- Ties three lifting tubes and four guide rods of a robot's lift to its load plate. Datum: lift axis; tube and rod tops at z 0.
- Tubes: 50 mm outside, at radius 138, at 0, 120 and 240 degrees, each with three M4 threads on a 40 mm circle, one of them towards the lift axis. Up to 1.6 kN each. A 20 mm screw inside each rises to z 10.5 at the lowest stop.
- Rods: 20 mm, at (±145, ±88), M5 thread on the axis. Tubes and rods need centring.
- Load plate: lies on a 1.5 mm lid, whose underside is at z 10. The lid has 24 mm holes over the screws. The load plate has six 9 mm holes on a 286 mm circle, 15 degrees each side of every tube, for M8 screws.
- Underneath, M6 cap screws with 10 mm heads at (50, ±96), (100, ±96) and (-174, ±45) must come out upwards past it.
- A switch flag hangs from it by M4 screws at (-153, 25) and (-135, 25).
- 200 a year.

The plate's screws sit 37 mm to each side of a tube, so the load has only a short way to go. Half of 1.6 kN at 37 mm is 30 N m. Beside the holes for the lifting screw and one M4 screw, about 51 mm of width and 10 mm of thickness take it with 35 MPa.

A flat steel plate does this, and steel holds the M8 threads well. I cut it from 12 mm mild steel by laser and drill it in a jig. Pilots for tubes and rods, 2 mm deep, are milled from below in one set-up, so the seven places agree. That puts the top face at z 10.

The M4 and M5 heads sink 5.5 mm, because lid and load plate lie flat on top. Holes of 24 mm let the screws rise through the head and 0.5 mm into the lid's own holes, and 11 mm holes pass four of the M6 screws. The two at x -174 clear the head's edge by 4 mm. A 170 mm window in the middle saves about 2 kg.

The model, in CadQuery:

```python
"""Lift head. Its underside is at z = 0 here, which is z -2 in the brief."""

import math
import cadquery as cq


def polar(r, angle):
    return r * math.cos(math.radians(angle)), r * math.sin(math.radians(angle))


def quad(x, y):
    return [(-x, -y), (-x, y), (x, -y), (x, y)]


def ring_of(d, count, start=0):
    return [polar(d / 2, start + k * 360 / count) for k in range(count)]


def both_sides(half):
    """A closed outline from its half at +y."""
    return half + [(x, -y, *r) for x, y, *r in reversed(half)]


SIDES = (-1, 1)
CLEAR = {3: 3.4, 4: 4.5, 5: 5.5, 6: 6.6, 8: 9.0}
CBORE = {4: 8.0, 5: 9.5, 8: 14.0}
PLAY = 0.04
LEAD_IN = 0.5
LIFT_ANGLES = (0, 120, 240)
PLATE_HOLES = [polar(143, a + s * 15) for a in LIFT_ANGLES for s in SIDES]
RIB_Y = 96
MODULE = 2
CENTRAL_TEETH = 93
SCREW_TEETH = 45
SCREW_RADIUS = MODULE * (CENTRAL_TEETH + SCREW_TEETH) / 2
SCREWS = [polar(SCREW_RADIUS, a) for a in LIFT_ANGLES]
SIDE_BOLTS = (50, 100)
BASE_BOLTS = [(x, s * RIB_Y) for x in SIDE_BOLTS for s in SIDES]
CARRIER_D = 50
CARRIER_HOLES = ring_of(40, 3, 60)
HEAD_T, HEAD_PILOT, HEAD_WINDOW, HEAD_CBORE, HEAD_BORE, ACCESS_D = 12, 2, 170, 5.5, 24, 11
HEAD_OUTLINE = both_sides([(168, 106, 15), (-10, 156, 40), (-105, 156, 20), (-165, 106, 20)])
GUIDES = quad(145, 88)
ROD_D = 20
FLAG_HOLES = [(-153, 25), (-135, 25)]


def turned_to(x, y, angle, points):
    c, s = polar(1, angle)
    return [(x + u * c - v * s, y + u * s + v * c) for u, v in points]


CARRIER_BOLTS = [p for (x, y), a in zip(SCREWS, LIFT_ANGLES) for p in turned_to(x, y, a, CARRIER_HOLES)]


def plate(corners, thickness):
    """A plate whose corners (x, y, radius) are rounded."""
    body = cq.Workplane("XY").polyline([c[:2] for c in corners]).close().extrude(thickness)
    for x, y, radius in corners:
        corner = cq.selectors.NearestToPointSelector((x, y, thickness / 2))
        body = body.edges("|Z").edges(corner).fillet(radius)
    return body


def seat(body, places, d, depth):
    """Bores from underneath with chamfered mouths."""
    return (
        body.cut(cq.Workplane("XY").pushPoints(places).circle(d / 2).extrude(depth))
        .faces("<Z")
        .edges("%CIRCLE")
        .filter(lambda e: abs(e.radius() - d / 2) < 1e-4)
        .chamfer(LEAD_IN)
    )


head = (
    plate(HEAD_OUTLINE, HEAD_T)
    .faces(">Z")
    .workplane(origin=(0, 0, HEAD_T))
    .hole(HEAD_WINDOW)
    .pushPoints(SCREWS)
    .hole(HEAD_BORE)
    .pushPoints(BASE_BOLTS)
    .hole(ACCESS_D)
)

for d, places in ((CARRIER_D, SCREWS), (ROD_D + PLAY, GUIDES)):
    head = seat(head, places, d, HEAD_PILOT)

head = head.faces(">Z").workplane(origin=(0, 0, HEAD_T))
for size, places in ((4, CARRIER_BOLTS), (5, GUIDES)):
    head = head.pushPoints(places).cboreHole(CLEAR[size], CBORE[size], HEAD_CBORE)
for size, places in ((8, PLATE_HOLES), (4, FLAG_HOLES)):
    head = head.pushPoints(places).hole(size)

result = head
```
